- Job: stands behind the table of a stud welding machine, carries the insulated earth bar, and leads compressed air to eight clamps.
- Datum: machine centre (x), top of the table bearers (z = 0), rear edge of the table (y = 0).
- Is fixed to five steel bearers, 60 wide, at x = 0, ±500 and ±1000. They run 69 past the table's edge. The table's face is at z = 25.
- Eight insulators, each with an M6 stud 8 long, stand on top at 395 pitch, symmetrical about the centre.
- Eight cable glands M20 x 1.5 face the table, each 60 to the right of an insulator. Hoses must leave above the table's face.
- Two 6 mm air hoses run the full length inside, with a tee at each outlet. They enter from behind at x = 600 through one more M20 x 1.5 gland.
- Indoors, dust and spatter. 30 a year.

One hollow bar can be both the support for the earth bar and the channel for the hoses, so I take a rectangular steel tube, 60 x 80 with a 6 mm wall and 2960 long. It is sawn, then drilled and tapped in a jig. Steel lets it be welded straight onto the bearers.

The height is 80 because 80 x 60 is a standard size. A height of 76 would do for the hoses, but 60 x 76 is not standard and could not be sawn from stock. The earth bar stands 4 higher for it. If 80 x 60 is only to be had with a 5 mm wall, that will do: M6 still gets five turns and M20 x 1.5 gets three.

The 60 width fits the 69 of bearer behind the table and leaves a gap of 5 to the table's edge. Inside there is 48 x 68 for two hoses and their tees.

The wall is thick enough to thread. M6 gets six turns and M20 x 1.5 gets four, so neither insulators nor glands need a nut inside a tube nearly 3 m long.

The eight front outlets lie 10 above mid-height. That puts their centres 25 above the table's face, and each gland still seats on the flat below the corner radius. The inlet is at mid-height in the rear wall.

The model, in CadQuery:

```python
"""Rear duct. The origin is the middle of the tube, 35 behind the table's rear edge and 40 above the bearers; the table lies toward -y."""

import cadquery as cq

BEARER_R = 9
DUCT, DUCT_L, DUCT_GLAND = (60, 80, 6), 2960, 20  # 80 x 60 is a stock size
INSULATOR_XS = [(k - 3.5) * 395 for k in range(8)]
OUTLET_XS = [x + 60 for x in INSULATOR_XS]


def box_tube(w, h, wall, r, length):
    bore = cq.Workplane().box(length, w - 2 * wall, h - 2 * wall).edges("|X").fillet(r - wall)
    return cq.Workplane().box(length, w, h).edges("|X").fillet(r).cut(bore)


DECK_CABLE_HOLES = [(-430, 1915), (130, 2310), (600, 1915)]


def make_rear_duct():
    width, height, wall = DUCT
    insulator_holes = (
        cq.Workplane("XY", origin=(0, 0, height / 2))
        .pushPoints([(x, 0) for x in INSULATOR_XS])
        .circle(6 / 2)  # M6
        .extrude(-(wall + 1))
    )
    outlets = (
        cq.Workplane("XZ", origin=(0, -width / 2, 0))
        .pushPoints([(x, 10) for x in OUTLET_XS])
        .circle(DUCT_GLAND / 2)  # M20 x 1.5; the clamps' air lines come out here
        .extrude(-(wall + 1))
    )
    inlet = (
        cq.Workplane("XZ", origin=(0, width / 2, 0))
        .center(DECK_CABLE_HOLES[2][0], 0)
        .circle(DUCT_GLAND / 2)  # M20 x 1.5; the air comes in here
        .extrude(wall + 1)
    )
    return (
        box_tube(width, height, wall, BEARER_R, DUCT_L)
        .cut(insulator_holes)
        .cut(outlets)
        .cut(inlet)
    )


result = make_rear_duct()
```
